- Leads a flat servo cable out of a small plastic case and keeps tugs and sharp bends off its solder joints.
- Datum: outer face of the end wall, x = 0, at the middle of the opening.
- Wall: 1.05 mm thick. Opening: 6.0 mm wide and 3.0 mm high once the case is shut; its lower side is open until then.
- Cable: three cores side by side, each 1.3 mm, 3.9 mm over all.
- Inside, the cores start to bend 3.4 mm behind the outer face.
- Outside, a bracket lies 4 mm or more above the middle of the opening.
- Dry dust. Slipped on and fitted by hand.
- 200,000 a year.

The opening closes only with the case, so the case itself can do the clamping. The neck is 6.0 mm wide but 3.4 mm high, and shutting the case squeezes it by 0.4 mm onto the cable. That calls for a soft, rubbery material. I use TPE, which runs on ordinary moulding presses without a cure.

The slot, 3.7 x 1.1 mm, is smaller than the cable and stretches over it, for grip and to keep dust out. A side core has to form it.

A flange inside the wall and the foot of the sleeve outside it, both 7.0 x 4.2 mm, stop the grommet from being pulled through. The groove between them is 1.15 mm, 0.1 mm wider than the wall, so it slides in easily. The inner flange ends 2.05 mm behind the outer face, before the cores bend. Outside, a tapered sleeve 2.2 mm long spreads the cable's bend.

CAD program (build123d, mm):

```python
"""Grommet. Along x, from the outer face of the end wall; its slot is stretched over the lead"""

from build123d import *

WALL = 1.05
FIT = 0.05
NECK, FLANGE, FLANGE_THICK, SLEEVE, SLEEVE_TAPER = (6.0, 3.0), (7.0, 4.2), 0.9, 2.2, 8
NECK_SQUEEZE, LEAD_SLOT = 0.2, (3.7, 1.1)  # the closed case squeezes the neck onto the lead

groove = WALL + 2 * FIT
with BuildPart() as grommet:
    with BuildSketch(Plane.YZ):
        RectangleRounded(*FLANGE, 0.8)
    extrude(amount=SLEEVE, taper=SLEEVE_TAPER)
    with BuildSketch(Plane.YZ):
        Rectangle(NECK[0], NECK[1] + 2 * NECK_SQUEEZE)
    extrude(amount=-groove)
    with BuildSketch(Plane.YZ.offset(-groove)):
        RectangleRounded(*FLANGE, 0.8)
    extrude(amount=-FLANGE_THICK)
    with BuildSketch(Plane.YZ):
        SlotOverall(*LEAD_SLOT)
    extrude(amount=SLEEVE, both=True, mode=Mode.SUBTRACT)

result = grommet.part
```
